A robot arm stands on this piece, which passes up to 200 Nm of tilting moment into a flat plate with four M8 threads at 0°, 90°, 180° and 270° and two 8 mm dowels, standing 5 mm proud, at 135° and 315°, all on a 132 mm circle; the bolts have 15 mm washers. The first joint, 116 mm across, seats 20 mm above the plate with a spigot of 92 x 6.5 mm, ten M4 screws on a 102 mm circle (every 30° from a line at 45°, none on that line) and a notch on the line for a radial M3 locating screw 4 mm below the seat. A 6.5 mm supply cable enters at 225° through an M12 x 1.5 gland with a 15 mm hexagon, its wires go up the middle, and its earth core ends in an M4 ring lug. Indoors, IP54, 3,000 a year.

Nearly every surface here is a seat, bore or thread, so a casting would still need most of the machining. The foot is turned from 6061-T6 bar and milled.

A plate 149 mm across and 7 mm thick takes the bolts. Opposite bolts are 132 mm apart, so 200 Nm is about 1.5 kN on one, little for an M8. Their pockets are 15.6 mm wide for the washers and stop 0.2 mm short of the 116 mm barrel, so its wall stays whole. That wall is 12 mm thick and holds the ten M4 threads.

Inside, a well 66 mm across goes down to a closed 2.5 mm floor and gives the wires room to turn upward. The ledge round it, 10 mm up, has the M4 earth thread. At 225° a notch 26 mm wide with rounded corners has a flat 19 mm wide that seats the gland, whose hexagon is 17.3 mm over its corners, and a 14 mm slot leads the cable into the well. The dowel holes are 8.02 mm and 5.5 mm deep, so the foot lifts off.

The part in CadQuery (millimetres):

```python
"""Foot."""

import math
import cadquery as cq

SHOULDER_HEIGHT = 89.2
PITCH = {2: 0.4, 2.5: 0.45, 3: 0.5, 4: 0.7, 6: 1, 8: 1.25, 10: 1.5}
CLEAR = {2.5: 2.9, 3: 3.4, 4: 4.5, 6: 6.6, 8: 8.5}
DOWEL_PLAY = 0.02
LARGE_R, LARGE_OUT, LARGE_FLANGE_RIM = 58, 69.2, 4
LARGE_SCREW, LARGE_BOLT_R, LARGE_BOLT_PITCH = 4, 51, 30
LARGE_LOCATOR_BACK, LARGE_LOCATOR_SINK, LARGE_LOCATOR_SEAT = 4, 3, 6
LARGE_PORT_R, LARGE_FLANGE_SCREW = 46, 12
LARGE_FLANGE_ANGLES = [a for a in range(0, 360, LARGE_BOLT_PITCH) if a % 180]
LARGE_FLANGE_THREAD = LARGE_FLANGE_SCREW - LARGE_FLANGE_RIM + 2 * PITCH[LARGE_SCREW]
FOOT_R, FOOT_PLATE, FOOT_BOLT_R, FOOT_BOLT_ANGLES, FOOT_DOWEL_ANGLES, FOOT_SPOT = 74.5, 7, 66, (0, 90, 180, 270), (135, 315), 15.6
FOOT_HEIGHT, FOOT_CLOCK, FOOT_FLARE = SHOULDER_HEIGHT - LARGE_OUT, 45, 55
FOOT_FLOOR, FOOT_LEDGE, FOOT_WELL_R, FOOT_DOWEL_DEPTH = 2.5, 10, 33, 5.5
EARTH_R = 38
EARTH_ANGLE = 135
EARTH_THREAD = 6
GLAND_ANGLE, GLAND_Z, GLAND_SEAT, GLAND_NOTCH, CABLE_SLOT = 225, 9, 56, 26, 14


def spin(body, angle):
    return body.rotate((0, 0, 0), (0, 0, 1), angle)


def circle_of(r, angles):
    return [(r * math.cos(math.radians(a)), r * math.sin(math.radians(a))) for a in angles]


def half_section(*corners):
    """A sketch through corners (radius, z). A third number breaks the corner: a chamfer, or a radius if it is negative."""
    points = [c[:2] for c in corners]
    sketch = cq.Sketch().polygon(points + points[:1])
    for r, z, size in (c for c in corners if len(c) == 3):
        corner = sketch.reset().vertices(cq.selectors.NearestToPointSelector((r, z, 0)))
        if size > 0:
            sketch = corner.chamfer(size)
        else:
            sketch = corner.fillet(-size)
    return sketch.reset()


def tapped_hole(d, depth, points, z):
    """A blind thread downward from each point at height z, drilled three pitches deeper."""
    thread = cq.Workplane("XY", origin=(0, 0, z)).pushPoints(points).circle(d / 2).extrude(-depth)
    drill = cq.Workplane("XY", origin=(0, 0, z)).pushPoints(points).circle((d - PITCH[d]) / 2).extrude(-(depth + 3 * PITCH[d]))
    return thread.union(drill)


def flared_pocket(width, flare, reach):
    """Round behind a screw, and flaring out along x."""
    angle = math.radians(flare)
    x, y = -width / 2 * math.sin(angle), width / 2 * math.cos(angle)
    wide = y + (reach - x) * math.tan(angle)
    return (
        cq.Workplane("XY", origin=(FOOT_BOLT_R, 0, FOOT_PLATE))
        .moveTo(x, y)
        .threePointArc((-width / 2, 0), (x, -y))
        .lineTo(reach, -wide)
        .lineTo(reach, wide)
        .close()
        .extrude(FOOT_HEIGHT)
    )


profile = half_section(
    (0, 0), (FOOT_R, 0, 0.5), (FOOT_R, FOOT_PLATE, 1), (LARGE_R, FOOT_PLATE + 3, -5), (LARGE_R, FOOT_HEIGHT, 0.3), (LARGE_PORT_R, FOOT_HEIGHT, 0.5),
    (LARGE_PORT_R, FOOT_LEDGE), (FOOT_WELL_R, FOOT_LEDGE, 0.5), (FOOT_WELL_R, FOOT_FLOOR, -1), (0, FOOT_FLOOR))
foot = cq.Workplane("XZ").placeSketch(profile).revolve(360, (0, 0, 0), (0, 1, 0))

# The socket that a flange is screwed to: tapped holes and the locating screw
flange_points = circle_of(LARGE_BOLT_R, [a + FOOT_CLOCK for a in LARGE_FLANGE_ANGLES])
foot = foot.cut(tapped_hole(LARGE_SCREW, LARGE_FLANGE_THREAD, flange_points, FOOT_HEIGHT))
locator_at = (LARGE_R - LARGE_LOCATOR_SINK, 0, FOOT_HEIGHT - LARGE_LOCATOR_BACK)
locator_seat = cq.Workplane("YZ", origin=locator_at).circle(LARGE_LOCATOR_SEAT / 2).extrude(LARGE_LOCATOR_SINK + 3)
locator_hole = cq.Workplane("YZ", origin=locator_at).circle(1.5).extrude(-(LARGE_R - LARGE_PORT_R - LARGE_LOCATOR_SINK + 1))
foot = foot.cut(spin(locator_seat, FOOT_CLOCK)).cut(spin(locator_hole, FOOT_CLOCK))

# Foot bolts and dowels
for angle in FOOT_BOLT_ANGLES:
    foot = foot.cut(spin(flared_pocket(FOOT_SPOT, FOOT_FLARE, FOOT_SPOT), angle))
foot = foot.cut(cq.Workplane("XY").pushPoints(circle_of(FOOT_BOLT_R, FOOT_BOLT_ANGLES)).circle(CLEAR[8] / 2).extrude(FOOT_HEIGHT))
foot = foot.cut(cq.Workplane("XY").pushPoints(circle_of(FOOT_BOLT_R, FOOT_DOWEL_ANGLES)).circle((8 + DOWEL_PLAY) / 2).extrude(FOOT_DOWEL_DEPTH))

foot = foot.cut(tapped_hole(4, EARTH_THREAD, circle_of(EARTH_R, [EARTH_ANGLE]), FOOT_LEDGE))  # for the earth lug

# Cable gland
notch = (
    cq.Workplane("XY", origin=(GLAND_SEAT + 20, 0, 0))
    .rect(40, GLAND_NOTCH)
    .extrude(FOOT_HEIGHT)
    .edges("|Z")
    .fillet(3.5)
)
cable_slot = (
    cq.Workplane("XY", origin=(FOOT_WELL_R, 0, FOOT_FLOOR))
    .slot2D(2 * (LARGE_PORT_R - 0.3 - FOOT_WELL_R), CABLE_SLOT)
    .extrude(FOOT_LEDGE)
)
gland_hole = cq.Workplane("YZ", origin=(GLAND_SEAT, 0, GLAND_Z)).circle(6).extrude(-16)  # M12 x 1.5
for tool in (notch, cable_slot, gland_hole):
    foot = foot.cut(spin(tool, GLAND_ANGLE))

result = foot
```
